Needed: 600 chin plates a year for a close helmet, each swinging up from the jaw on two 6 mm pivots. From the middle of the pivot axis (x left, y back, z up), the skull's faces are at x = ±95 mm and the visor's inner faces at ±98.5 mm, with washers on both sides of the plate. Shut, it stops against 7 mm studs on the skull at y = -36, z = -100, laps over the skull's front edge, which lies near y = -60 at the neck, and passes under the visor's lower edge, at z = -99 in the middle and -115 at 44 mm out. Behind that edge, near x = -38, z = -106, the eye of a latch is peened over, 5 x 7 mm, and stands about 1.5 mm in from the visor. A nape plate lies on the skull from y = -48 back, below z = -152. The chin plate carries a latch rivet at x = -47, z = -138 (105 N), another on the left at y = -68, z = -141 (185 N), and a neck plate that rocks on 4 mm rivets at y = -79, z = -162. A palm may push the chin with 300 N.

The plate has 3.5 mm between skull and visor at the pivots. DC01 sheet of 1.5 mm leaves 1 mm on each side for washers and free swing. It is laser cut, pressed from the front, trimmed and pierced; its arms open towards the back, so it leaves the die.

Each arm ends in a 12 mm radius round a 6.2 mm hole. The rear edges run down to meet the studs squarely: the 300 N push, 120 mm below the axis, becomes about 170 N on each stud, 107 mm away. At the neck they lap over the skull by about 11 mm, and end 1.5 mm short of the nape plate.

The front edge stands at z = -91 in the middle, 8 mm up behind the visor, and drops to -111 at the sides, below the peened end of the latch's eye. Below the chin the plate leans back and then flares into a flange for the neck plate. That plate's holes are 4.5 mm, so it can rock; the latch rivets get 4.2 mm.

The part in CadQuery (millimetres):

```python
"""Bevor."""

import math
import cadquery as cq

SHEET = 1.5
GAP = 1  # between plates that swing
LAYER = SHEET + GAP
BEVOR = LAYER
SEAT_X, SEAT_R, SEAT_BLEND = 95, 7, 18  # flat, upright seats keep both pivots on one axis
ARM_R = 12  # the end of each arm, round its pivot
HEAD = ((96, -20, -28, -36, -42, 26, 0), (91, -47, -28, -5, -16, 26, 0), (86, -66, -25, 18, 4, 26, 0),
        (77, -86, -20, 40, 29, 26, 0), (62, -104, -14, 62, 54, 24, 0), (38, -121, -6, 85, 75, 20, 0),
        (10, -136, 3, 100, 90.5, 16, 0), (-20, -148, 6, 105, 96.5, 14, 0), (-52, -154, -8, 102, 102.5, 14, 0),
        (-83, -155, -15, 92, 100, 15, 2), (-109, -152, -22, 79, 94, 15, 8), (-127, -146, -27, 68, 87.5, 12, 12),
        (-138, -138, -29, 62, 82, 6, 13))
NECK, RIM = (-145, -130, -30, 59, 78, 2, 13), (-217, -202, -55, 112, 122, 0, 0)  # the neck plate's cone
FORM = (*HEAD, *(tuple(a + (b - a) * f for a, b in zip(NECK, RIM)) for f in (0, 0.1, 0.25, 0.6, 1, 1.4, 1.8)))
BACK = 14  # behind its widest each row swells by so much
THROAT_Z, THROAT = -127, 0.3  # below this row the bevor leans back from the form, which opens the gap under the chin
JAW = tuple((z, front + THROAT * max(THROAT_Z - z, 0), *rest) for z, front, *rest in FORM)
BEVOR_SIDE = ((-48, -8, 40), (-78, -62, 100), (-116, -110, 25), (-135, -110, 0), (-135, -88, 0), (-175, -88, 0),
              (-175, -182, 0), (-49.5, -166, 4), (-49.5, -130, 60), (-24, -52, 100))
LIP = ((-6, -80, 0), (-6, -91, 0), (3, -91, 8), (28, -111, 10), (46, -111, 0), (46, -80, 0))  # cut from the bevor in front view (x, z)
CORNER_AT = (-79, -162)
RIVET_HOLE = 4.2
PIVOT_HOLE = 6.2
CHIN_AT = (47, -138)
SIDE_AT = (-68, -141)


def row_at(v):
    """The row at v, on the cubic B-spline that the rows control."""
    i = min(int(v), len(JAW) - 4)
    t = v - i
    shares = (1 - t) ** 3, 3 * t**3 - 6 * t * t + 4, 3 * (t + t * t - t**3) + 1, t**3
    return [sum(s * size for s, size in zip(shares, column)) / 6 for column in zip(*JAW[i:i + 4])]


def level(z):
    """The v of the row at height z."""
    v = 0
    for k in range(1, 24):
        step = (len(JAW) - 3) / 2**k
        v += step * (row_at(v + step)[0] > z)
    return v


def point(angle, v):
    """A point of an egg-shaped row, from 0 degrees in front to 180 behind; round the pivot it blends into the seat."""
    z, front, widest, back, half, keel, drop = row_at(v)
    s, c = math.sin(math.radians(angle)), math.cos(math.radians(angle))
    x, y = (half + keel) * s - keel, ((front + back) * c * c + (front - back) * c) / 2 + widest * s * s
    y, z = y + BACK * min(c, 0) ** 2, z - drop * c
    away = max(math.hypot(y, z) - SEAT_R, 0) / SEAT_BLEND
    return cq.Vector(x + (SEAT_X - x) / (1 + away**4), y, z)


def raised(angle, v, lift):
    """That point raised by lift, out of the form."""
    p = point(angle, v)
    down = (point(angle, v + 0.001) - p).normalized()
    out = down.cross(point(angle + 0.01, v) - p).normalized()
    return p + out * lift


def body(lift, top=30, bottom=-178, step=2):
    """The left half of a form grown by lift, lofted a little past the centre plane."""
    v0, v1, sections = level(top), level(bottom), []
    count = round(5 * (v1 - v0))
    for i in range(count + 1):
        points = [raised(angle, v0 + (v1 - v0) * i / count, lift) for angle in range(-6, 187, step)]
        a, b = points[0], points[-1]
        if i in (0, count):  # flat ends
            points = [cq.Vector(p.x, p.y, a.z + (b.z - a.z) * (p.y - a.y) / (b.y - a.y)) for p in points]
        spline = cq.Edge.makeSpline(points, parameters=list(range(len(points))))
        sections.append(cq.Wire.assembleEdges([spline, cq.Edge.makeLine(b, a)]))
    return cq.Solid.makeLoft(sections)


def facing(at, out):
    return cq.Plane(at, cq.Vector(0, 0, 1).cross(out), out)


def spot(solid, start, direction):
    """The tangent plane where a ray first meets a solid."""
    start, direction = cq.Vector(*start), cq.Vector(*direction)
    inside = cq.Edge.makeLine(start, start + direction * 600).intersect(solid)
    at = min((v.Center() for v in inside.Vertices()), key=lambda p: (p - start).Length)
    face = solid.facesIntersectedByLine(start, direction)[0]
    return facing(at, face.normalAt(at))


def flipped(v):
    return cq.Vector(-v.x, v.y, v.z)


def pair(plane):
    """A place on the left, and the same on the right."""
    return [plane, facing(flipped(plane.origin), flipped(plane.zDir))]


outside, inside = body(BEVOR), body(BEVOR - SHEET)

CHIN_RIVET = pair(spot(outside, (CHIN_AT[0], -300, CHIN_AT[1]), (0, 1, 0)))[1]
SIDE_RIVET = spot(outside, (300, *SIDE_AT), (-1, 0, 0))
CORNERS = pair(spot(outside, (300, *CORNER_AT), (-1, 0, 0)))
PIVOTS = pair(facing(cq.Vector(SEAT_X + BEVOR, 0, 0), cq.Vector(1, 0, 0)))

# the side view with rounded corners; the arm closes round the pivot
upper, lower = (
    (ARM_R * math.cos(angle), ARM_R * math.sin(angle))
    for angle in (math.atan2(z, y) + way * math.acos(ARM_R / math.hypot(y, z))
                  for (y, z, _), way in ((BEVOR_SIDE[0], -1), (BEVOR_SIDE[-1], 1)))
)
side = (
    cq.Workplane("YZ")
    .polyline([upper, *(corner[:2] for corner in BEVOR_SIDE), lower])
    .tangentArcPoint(upper, relative=False)
    .close()
    .extrude(130)
)
for y, z, radius in BEVOR_SIDE:
    if radius:
        side = side.edges(cq.NearestToPointSelector((65, y, z))).fillet(radius)

lip = cq.Workplane("XZ").polyline([corner[:2] for corner in LIP]).close().extrude(200)
for x, z, radius in LIP:
    if radius:
        lip = lip.edges(cq.NearestToPointSelector((x, -100, z))).fillet(radius)

# the sheet between the form's outside and inside, trimmed to the side view
half = side.intersect(cq.Workplane(obj=outside)).cut(cq.Workplane(obj=inside)).cut(lip)
result = half.mirror("YZ", union=True)

for places, diameter in (([CHIN_RIVET, SIDE_RIVET, *CORNERS], RIVET_HOLE), (PIVOTS, PIVOT_HOLE)):
    for place in places:
        result = result.cut(cq.Workplane(place).workplane(offset=-7).circle(diameter / 2).extrude(14))
```
